A compressor's oil level is read through a screwed-in sight glass. This part is the threaded seat for that glass on the round steel vessel. Distances count outward from the vessel's axis; the part's own axis is horizontal.

- **Vessel:** 146 mm outside, 4 mm wall, with a round hole of 36.4 mm. The part stays in it for good and must be tight all round.
- **Sight glass:** G3/4 male thread to ISO 228, 10 mm long. Its flange is 32 mm across flats and 9 mm thick, and seals on the part's face.
- **View:** oil must reach the glass freely.
- **Room:** the lining of a door begins at 137 mm, and the glass must fit in front of it.
- **Load:** 12 bar, oil up to 110 °C.
- **Quantity:** 1,500 a year.

The seat needs more thread than a 4 mm wall can offer, so a socket is turned and tapped from bar and welded into the hole. P355 is a pressure vessel steel that welds well.

It is 36 mm in diameter, 0.2 mm clear of the hole all round. At the G3/4 thread this leaves (36 − 26.4) / 2 = 4.8 mm of wall, where 12 bar causes only 1.2 × 26.4 / (2 × 4.8) = 3.3 MPa.

The socket is 36 mm long and reaches from 65 to 101 mm. Its inner end passes the curved wall on every side. The thread is 17 mm deep and ends 11 mm outside the vessel, which keeps it away from the heat of the weld. With the glass in place the front is at 110 mm, 27 mm short of the door's lining.

The bore goes straight through at the thread's core size, so oil stands directly behind the glass. Both ends have 1 mm chamfers, which leave a 34 mm face for the seal. The thread and this face are masked when the vessel is powder coated, as the seal needs bare metal under it.

The part in CadQuery (millimetres):

```python
"""Sight socket.

The origin is the middle of the outer face, 101 mm from the vessel's axis; z points outward.
"""

import cadquery as cq

G34 = 26.44  # ISO 228: diameter
G34_CORE = 24.65  # tap drill

NOZZLE_D = 36
NOZZLE_THREAD = 17
SIGHT_L = 36

result = (
    cq.Workplane("XY")
    .circle(NOZZLE_D / 2)
    .extrude(-SIGHT_L)
    .edges("%CIRCLE")
    .chamfer(1)
    .faces(">Z")
    .workplane()
    .cskHole(G34, G34 + 0.5, 90, depth=NOZZLE_THREAD)
    .faces(">Z")
    .workplane()
    .hole(G34_CORE)
)
```
